A steel tube stands out from a machine wall and guides a sliding ram. This part joins the tube to the wall. The datum is the tube's axis.

- The tube is 125 mm outside and ends level with the wall's face. It is welded to the part.
- Four stiffening ribs, 12 thick, run along the tube at the top, bottom and both sides. They meet the part from 62 to 100 mm out.
- The wall has eight M12 threads on a 176 mm circle, the first 22.5° from the top. A spigot on the tube centres the joint.
- Load: a bending moment of 3.1 kN m from the ram.
- The joint face must be square to the tube after welding.
- The ram's alignment depends on this joint. It is undone only for repair.
- Yearly need: 120.

This is a plain ring, and its accuracy comes from the order of work. It is laser-cut from 20 mm S235 and welded to the tube with its ribs. Then 2 mm is milled off the joint face, square to the tube, which leaves 18. Faced before welding, it would be pulled out of square again.

The bore is 125.3 mm, so the tube slips in for welding. Eight 13.5 mm holes match the wall and fall between the ribs, where a key can reach the screw heads. The outside is 210 mm, which gives 17 mm from hole centre to edge and carries the full height of the ribs.

The most heavily loaded screw takes 4 x 3.1 kN m / (8 x 0.176 m) = 8.8 kN, light work for an M12.

The part in CadQuery (millimetres):

```python
"""Sleeve flange."""

import cadquery as cq

WELD_FIT = 0.3  # play of a spigot that is welded in
CLEAR = {6: 6.6, 8: 9, 10: 11, 12: 13.5, 16: 17.5, 20: 22}  # ISO 273
FACE_STOCK = 2  # milled off a mounting face after welding
SLEEVE_D = 125
SLEEVE_FLANGE = (210, 20 - FACE_STOCK)
SLEEVE_PCD = 176

result = (
    cq.Workplane("XY")
    .circle(SLEEVE_FLANGE[0] / 2)
    .circle((SLEEVE_D + WELD_FIT) / 2)
    .extrude(SLEEVE_FLANGE[1])
    .faces(">Z")
    .workplane(origin=(0, 0, 0))
    .polarArray(SLEEVE_PCD / 2, 22.5, 360, 8)
    .hole(CLEAR[12])
)
```
